- Spans the slot of a gripper body and holds the screw that limits how far the jaws open.
- Datum: centre of the body's top face, z up, y across the slot.
- Body: 28 mm deep in y, slot 12.04 mm wide.
- Two 6-32 cap screws, heads 5.74 mm, at y ±10.
- Stop screw: 1/4-28, at the centre, turned by setters and locked by a nut on top.
- Room: x ±6, between the jaws and beside a sensor holder. From below, a moving crosshead rises to z -0.89 when the stop screw is set for the full 90 degrees a jaw.
- Load: 251 N upward, with a knock, at every opening.
- 500 a year; indoor use.

Setters turn the stop screw often and the crosshead knocks on it, so its thread belongs in steel. The bridge is milled from C45 bar and blackened.

It is 10.2 mm wide, 28 mm long and 7.2 mm high. With 20 mm between the screws, 251 N bends the middle by 1,255 N mm. Beside the threaded hole that is under 40 MPa. Including the tongue, the thread is 7.8 mm long, more than eight turns.

The tongue is 11.94 mm long in y and drops 0.6 mm into the slot. It centres the stop across the slot, whatever the play in the screw holes, and stays 0.29 mm above the crosshead at the full 90 degrees a jaw. Nothing keeps the stop screw from being backed out further, and the crosshead then lands on the tongue. Counterbores 3.6 mm deep sink the screw heads, so the lock nut can be turned with a spanner above them.

The part in CadQuery (millimetres):

```python
"""Bridge."""

import cadquery as cq

BODY_D = 28
LEAD_IN = 0.3
SLOT_W = 12.04
UNF14 = (6.35, 0.907, 5.5)
BRIDGE_W, BRIDGE_H = 10.2, 7.2
TONGUE_W, TONGUE_H = SLOT_W - 0.1, 0.6  # locates the bridge in the slot
BRIDGE_SCREW_Y, BRIDGE_HOLE, BRIDGE_CBORE, BRIDGE_CBORE_DEPTH = 10, 3.8, 6.8, 3.6
BOTTOM = (True, True, False)

tongue = cq.Workplane("XY", origin=(0, 0, -TONGUE_H)).box(
    BRIDGE_W, TONGUE_W, TONGUE_H, centered=BOTTOM
)

bridge = (
    cq.Workplane("XY")
    .box(BRIDGE_W, BODY_D, BRIDGE_H, centered=BOTTOM)
    .edges("|Z")
    .chamfer(LEAD_IN)
    .faces(">Z")
    .edges()
    .chamfer(LEAD_IN)
    .union(tongue)
    .faces(">Z")
    .workplane(origin=(0, 0, BRIDGE_H))
    .hole(UNF14[0])
    .pushPoints([(0, -BRIDGE_SCREW_Y), (0, BRIDGE_SCREW_Y)])
    .cboreHole(BRIDGE_HOLE, BRIDGE_CBORE, BRIDGE_CBORE_DEPTH)
)

result = bridge
```
